A link hangs on an M8 bolt at the foot of a rover's suspension arm. The foot is two metal plates, 20 mm apart, with plastic between them. One piece lines the plastic; a second, the same, stands the link's ball off the inner plate. There are two such feet, so four pieces a year.

- The plastic has a 14.3 mm hole.
- The ball assembly is 24 mm wide, with 14 mm end faces. Its eye is 28 mm across and 10.5 mm wide.
- A ring of 53 mm radius lies on the inner plate, its centre 62.4 mm from the bolt. Its screw heads stand 11.4 mm off the plate, and the eye must swing clear of them.
- The link pulls across the bolt with 550 N.
- The bolt clamps with 10 kN.

One length serves both places. The gap between the plates fixes it at 20 mm, and the same 20 mm outside puts the eye's near face 26.8 mm off the plate: 15 mm clear of the screw heads, with room to tilt. With the ball straight on the plate, the eye would strike them.

The outside is 14 mm. It matches the ball's end faces, enters the 14.3 mm hole and misses the ring by 2.4 mm. The bore is 8.4 mm for the bolt.

The link bends the joint at the plate by 550 N × 32 mm = 17.6 N m. With 10 kN of clamp, a 14 mm sleeve stays closed up to about 24 N m, so the bolt is spared the bending. The clamp puts 100 MPa on the section, which suits 6061-T6. Each sleeve is turned from bar and faced, so its ends are square.

The model, in CadQuery:

```python
"""Link sleeve. On a link's bolt: sets the ball off, so that the link leans as far to one side as to the other, or lines the foot core."""

import cadquery as cq

CLEAR = {3: 3.4, 4: 4.5, 5: 5.5, 6: 6.6, 8: 8.4, 10: 10.5}  # clearance holes
SLOT_SIZE = 20  # 20 series slotted extrusion
LINK_SPACER_D = 14
LOWER_BOLT = 8

length = SLOT_SIZE
bolt = LOWER_BOLT

spacer = (
    cq.Workplane("XY")
    .circle(LINK_SPACER_D / 2)
    .circle(CLEAR[bolt] / 2)
    .extrude(length)
)

result = spacer
```
